Water runs down the front wall of a tile saw, past a switch box screwed to it. This part seals the joint between them.

Measured from the box's centre, the box is 84 x 47 mm with 3 mm corners, and its open back has a rim 2 mm wide. Two hard collars, 7 mm in diameter, stand on the centreline 35.5 mm to either side; they touch the wall and hold the box 1.4 mm away from it. The wall is powder-coated steel with a 52 x 28 mm window for the switch, whose body passes through the middle. The joint is opened only for repairs. 20,000 are needed each year.

The gap is fixed at 1.4 mm by the collars, so the seal has to be soft enough for two screws and a thin plastic rim to close it. Closed-cell EPDM foam does that and takes up no water. At 2 mm free thickness it is squeezed by 0.6 mm, or 30%.

The outline follows the box. The window is 56 x 37 mm: larger than the one in the wall, so the foam cannot hang into the switch's way, yet it leaves bands 5 mm wide above and below, under the 2 mm rim. Each collar passes through a 7 mm hole with 4 mm of foam towards the window and 3 mm towards the outside, so water that creeps out from under a collar is stopped too. The foam does not seal the screws themselves: they run through the wall in open-ended M4 standoffs, and water from the front of the box can follow their threads into the housing. Both threads need a dab of neutral-cure silicone at assembly, and again after each repair.

A flat shape with nothing narrower than 3 mm can be cut from sheet on a steel-rule die, which costs little.

The part in CadQuery (millimetres):

```python
"""Box gasket. Closed-cell foam between switch box and wall, at its free thickness"""

import cadquery as cq

BOX_L = 84
BOX_W = 47
BOX_SCREWS = [(-35.5, 0), (35.5, 0)]
GASKET_T = 2
GASKET_WINDOW = (56, 37)
COLLAR_D = 7

window = (
    cq.Workplane("XY")
    .rect(*GASKET_WINDOW)
    .extrude(GASKET_T)
    .edges("|Z")
    .fillet(3)
)

gasket = (
    cq.Workplane("XY")
    .rect(BOX_L, BOX_W)
    .extrude(GASKET_T)
    .edges("|Z")
    .fillet(3)
    .cut(window)
)

collars = (
    cq.Workplane("XY")
    .pushPoints(BOX_SCREWS)
    .circle(COLLAR_D / 2)
    .extrude(GASKET_T)
)

result = gasket.cut(collars)
```
